- Hinge piece at the root of a drone's folding arm, glued to the arm's tube.
- Datum: the pivot, an upright M3 screw between two plates 26 mm apart. A 0.5 mm washer, 7 mm across, lies at each end.
- The tube is 20 mm outside and 18 mm inside. Its axis passes 15 mm from the pivot at mid-height, and its root end lies 4.5 mm inboard of the pivot.
- A slot 3 mm wide and 3 mm deep crosses the tube's root end, in line with the pivot, and must set the tube's rotation.
- A snap button stands out of the tube's underside, 55 mm outboard of the pivot and square to the slot. It locks the open arm.
- Three 2 mm motor wires leave through the root.
- On two of the four arms the inboard end face, 6 mm from the pivot, meets a stop nut when folded.
- In flight the tube pushes down with 127 N.
- Yearly need: 2,000.

A ring for the tube and a post for the screw, joined by a 3 mm web, make the whole part. Moulded ABS suits 2,000 a year and takes glue well.

The post is 8 mm across and 25 mm high, which with two washers fills the 26 mm between the plates. The ring is about 25 mm across, so it stays 0.6 mm clear of each plate and only the post rubs. It is 12 mm long: the tube goes in 10.5 mm and seats on a 1.5 mm lip, whose 17 mm opening passes the wires.

Two keys, 2.9 mm wide with chamfered tips, enter the tube's slot, so the glue cannot set with the arm a few degrees out. The tube also fits half a turn round, which makes an arm for the other side; two of the four arms need each way. Before gluing, check that the snap button points down with the post on the side where that arm pivots. The mould parts across the tube, and slides core the pivot hole from both ends.

The model, in CadQuery:

```python
"""Inner mount. The origin is on the tube's axis; x runs outboard along the tube, z is up, and the pivot stands at x = 0, y = 15."""

from math import radians, tan
import cadquery as cq

LEAD_IN = 0.5
DRAFT = 1
TUBE_D = 20
TUBE_WALL = 1
RING_D, RING_L, RING_LIP, PIVOT_OFFSET, POST_D, PIVOT_D = 25, 12, 1.5, 15, 8, 3.2
TUBE_START = RING_LIP - RING_L / 2
KEY_W, KEY_L, KEY_PLAY = 3, 3, 0.1  # a slot across the tube's root sits on two keys of the inner mount, square to the snap button


def post_hole(length):
    """A screw hole cored from both ends."""
    waist, mouth = PIVOT_D / 2 - 0.03, PIVOT_D / 2 + 0.1
    return (
        cq.Workplane("XZ")
        .polyline([(0, -length / 2), (mouth, -length / 2), (waist, 0), (mouth, length / 2), (0, length / 2)])
        .close()
        .revolve(360, (0, 0, 0), (0, 1, 0))
    )


bore, lip, half, lean = TUBE_D / 2 + 0.05, TUBE_D / 2 - TUBE_WALL - 0.5, RING_L / 2, tan(radians(DRAFT))
key, tip = (KEY_W - KEY_PLAY) / 2, TUBE_START + KEY_L - LEAD_IN

ring = (
    cq.Workplane("XY")
    .polyline([(-half, 0), (half, 0), (half, RING_D / 2 - 0.1 - half * lean), (0, RING_D / 2 - 0.1), (-half, RING_D / 2 - 0.1 - half * lean)])
    .close()
    .revolve(360, (0, 0, 0), (1, 0, 0))
)
post = cq.Workplane("XY", origin=(0, PIVOT_OFFSET, 0)).circle(POST_D / 2).extrude(RING_D / 2, both=True)
web = cq.Workplane("XY", origin=(0, PIVOT_OFFSET / 2 + 2, 0)).box(3, PIVOT_OFFSET - 4, RING_D - 1)  # web between ring and post
socket = (
    cq.Workplane("XY")
    .polyline([(-half, 0), (half, 0), (half, bore + 0.5), (half - 0.4, bore + 0.1), (TUBE_START, bore), (TUBE_START, lip), (-half, lip)])
    .close()
    .revolve(360, (0, 0, 0), (1, 0, 0))
)
keys = (  # two keys with a lead-in
    cq.Workplane("XZ")
    .polyline([(TUBE_START, -key), (tip - LEAD_IN, -key), (tip, LEAD_IN - key), (tip, key - LEAD_IN), (tip - LEAD_IN, key), (TUBE_START, key)])
    .close()
    .extrude(bore + LEAD_IN, both=True)
    .cut(cq.Workplane("YZ").circle(lip).extrude(half, both=True))
)

result = (
    ring.union(post)
    .union(web)
    .cut(socket)
    .union(keys)
    .cut(post_hole(RING_D).translate((0, PIVOT_OFFSET, 0)))
)
```
